- Holds the power board of a microwave oven above the oven's earthed steel base.
- Datum: the board's centre; heights from the base's upper face.
- Board: 90 × 240 × 1.6, with components on top. Fixing holes for 2.9 × 9.5 tapping screws at 40 left and right, and −115, 8 and 115 along its length.
- The soldered underside carries mains and about 4 kV. It must stay at least 8 mm from the base through air, and no screw may join board and base.
- The board is earthed by a 0.8 mm steel strap, clamped on top of it by the screw at 40 right and 115. The strap turns down 13.6 mm beyond that hole and is screwed to the base 28 mm beyond it. The bracket must stay clear of it.
- Base: 0.8 mm sheet with holes for two 4.2 × 9.5 tapping screws from below, on the long centre line at −59 and 95. Its flat ends 46.3 mm to the right of the centre, where it bends up, with an inside radius of 4.2, into a 45° wall.
- Air from a fan passes over it.
- Quantity: 200,000 a year.

The bracket is the insulation between 4 kV and earthed steel, so it is a closed plastic tray and not a set of loose spacers. Flame-retardant PP, injection moulded, suits a part that lies under hot live components.

Six posts hold the board's underside 12 mm above the base, against the 8 asked. Their 2.3 mm holes stop at the tray's 2 mm floor, so the board's screws never reach the base. The one at 40 right and 115 is earthed all the same, by the strap that it clamps above the board. The strap passes 6 mm beyond the tray's end.

Two bosses take the base's screws. Through 0.8 mm of sheet a 9.5 screw reaches 8.7 mm up. The holes are 9.2 deep and closed above by 1.3 mm of plastic, and the bosses end 1.5 mm below the board. There is no straight path through air from screw to solder.

The tray is 95 × 245, 2.5 mm larger than the board all round. Its rim is 9 mm high: enough to stiffen the long floor, with 3 mm left below the board. Left square, the tray's lower right edge, 47.5 mm from the centre, would run 1.2 mm past the base's flat and foul the bend by 0.17 mm. A 1.5 mm × 45° chamfer ends the tray's underside at 46 mm, 0.3 mm short of the bend, and leaves 1.8 mm of plastic at that corner.

The part in CadQuery (millimetres):

```python
"""Inverter bracket."""

import cadquery as cq

DRAFT = 0.6
INVERTER = (90, 240)
INVERTER_POST = 12
INVERTER_HOLES = [(x, y) for x in (-40, 40) for y in (-115, 8, 115)]
BRACKET_SCREWS = [(0, -59), (0, 95)]
BEND_CHAMFER = 1.5  # clears the bend at the right end of the base's flat


def rib(width, length, root, tip):
    """A drafted block from its root to its tip along z."""
    return (
        cq.Workplane("XY", origin=(0, 0, root))
        .rect(width, length)
        .extrude(tip - root, taper=DRAFT)
    )


def pins(points, d, root, tip):
    """Drafted rounds from their root to their tip along z."""
    return (
        cq.Workplane("XY", origin=(0, 0, root))
        .pushPoints(points)
        .circle(d / 2)
        .extrude(tip - root, taper=DRAFT)
    )


x, y = (size + 5 for size in INVERTER)
result = (
    rib(x, y, 0, 9)
    .faces("<Z")
    .edges(">X")
    .chamfer(BEND_CHAMFER)
    .cut(rib(x - 4, y - 4, 9, 2))
    .union(pins(INVERTER_HOLES, 6.4, 2, INVERTER_POST))
    .cut(pins(INVERTER_HOLES, 2.3, INVERTER_POST, 2))
    .union(pins(BRACKET_SCREWS, 8.6, 2, 10.5))
    .cut(pins(BRACKET_SCREWS, 3.4, 0, 9.2))
)
```
